- Closes two electronics boxes that stand side by side on a small climbing robot.
- Together the boxes measure 51.2 × 68 mm outside. Each is open 21.6 × 61.6 mm, with a 4 mm double wall between them.
- Datum: the boxes' top face and the middle of the pair.
- Each box has a 2.4 mm hole in its front and back wall, 12.8 mm either side of the middle and 4 mm below the top. These walls are 3.2 mm thick; 2 × 8 mm tapping screws come through them.
- A row of eleven wires crosses the double wall in a notch 15.6 mm wide, centred 4.6 mm behind the middle.
- Circuit boards lie 10 mm below the top face. In one box a radio module, up to 23 mm behind the middle, rises to 1 mm below it. In the other, eight wires arch to 0.5 mm above it, about 15 mm in front of the middle.
- It may be put on either way round.
- Warm air inside, up to about 60 °C; handling loads only.
- Ten a year.

One lid spans both boxes. PETG stands the 60 °C, and printing face down gives a clean top and needs no support under the lugs.

The plate is 2 mm thick, thinned to 1.4 mm inside the rims, which leaves 0.1 mm over the highest wires. A rim 1.6 mm deep drops into each box with 0.2 mm of play a side and locates the lid. The rims are cut away over 24.8 mm, symmetrically about the middle, so the wires stay clear whichever way round the lid lies.

Four lugs hang behind the side holes, each 6 mm wide and 5 mm thick. An 8 mm screw loses 3.2 mm in the wall and 0.2 mm in the play, so 4.6 mm of it grips the lug. The lugs reach 6.8 mm down, which puts 2 mm of plastic under the pilot hole and leaves 3.2 mm above the boards.

The part in CadQuery (millimetres):

```python
"""Cover. One lid over both boxes; z = 0 is their top face."""

import math

import cadquery as cq

TAP_PILOT = 1.6
LEAD_IN = 0.3  # chamfer on the lower edges of the rims
PITCH_Z = 66.5
FRAME_W, FRAME_H, ARM_T = 68, 15, 3.2
FRAME_Z = PITCH_Z - FRAME_H / 2
FRAME_TOP = FRAME_Z + FRAME_H
ARM_Y = FRAME_W / 2 - ARM_T
BOX_L = 25.6
BOX_WALL = 2
COVER_SCREW_Z = 70
LINK_Y = 4.6
LINK_NOTCH_W = 15.6
COVER_T, COVER_POCKET, COVER_RIM, COVER_RIM_H, COVER_PLAY = 2, 0.6, 1.2, 1.6, 0.2
COVER_LUG_W, COVER_LUG_T, COVER_LUG_H = 6, 5, 6.8
COVER_SEAM_W, COVER_SEAM = 2.4, 0.2


def level(z):
    return cq.Workplane("XY", origin=(0, 0, z))


def wall_at(y):
    """An upright plane at y with x to the right and z up; it looks toward -y."""
    return cq.Workplane("XZ", origin=(0, y, 0))


rim_l, rim_w = BOX_L - 2 * BOX_WALL - 2 * COVER_PLAY, 2 * ARM_Y - 2 * COVER_PLAY

notches = level(0).rarray(1, FRAME_W, 1, 2).polygon(4, 0.8 * math.sqrt(2)).extrude(COVER_T)
seam = level(COVER_T).rect(COVER_SEAM_W, FRAME_W).extrude(-COVER_SEAM)
plate = (
    level(0)
    .rect(2 * BOX_L, FRAME_W)
    .extrude(COVER_T)
    .edges("|Z")
    .fillet(0.6)
    .cut(notches)
    .faces(">Z")
    .edges()
    .chamfer(0.3)
    .cut(seam)
)

# Rims that locate it in the boxes, with room for the row of wires whichever way round the lid lies
rims = (
    level(0)
    .rarray(BOX_L, 1, 2, 1)
    .rect(rim_l, rim_w)
    .extrude(-COVER_RIM_H)
    .edges("|Z")
    .fillet(1)
    .faces("<Z")
    .edges()
    .chamfer(LEAD_IN)
)
pockets = (
    level(COVER_POCKET)
    .rarray(BOX_L, 1, 2, 1)
    .rect(rim_l - 2 * COVER_RIM, rim_w - 2 * COVER_RIM)
    .extrude(-COVER_POCKET - COVER_RIM_H)
)
wire_gap = level(0).rect(BOX_L, 2 * LINK_Y + LINK_NOTCH_W).extrude(-COVER_RIM_H)

# Screw lugs
lugs = (
    level(COVER_POCKET)
    .rarray(BOX_L, rim_w - COVER_LUG_T, 2, 2)
    .rect(COVER_LUG_W, COVER_LUG_T)
    .extrude(-COVER_LUG_H - COVER_POCKET)
    .faces("<Z")
    .edges()
    .chamfer(0.5)
)
screw_holes = (
    wall_at(0)
    .center(0, COVER_SCREW_Z - FRAME_TOP)
    .rarray(BOX_L, 1, 2, 1)
    .circle(TAP_PILOT / 2)
    .extrude(ARM_Y, both=True)
)

result = plate.union(rims).cut(pockets).cut(wire_gap).union(lugs).cut(screw_holes)
```
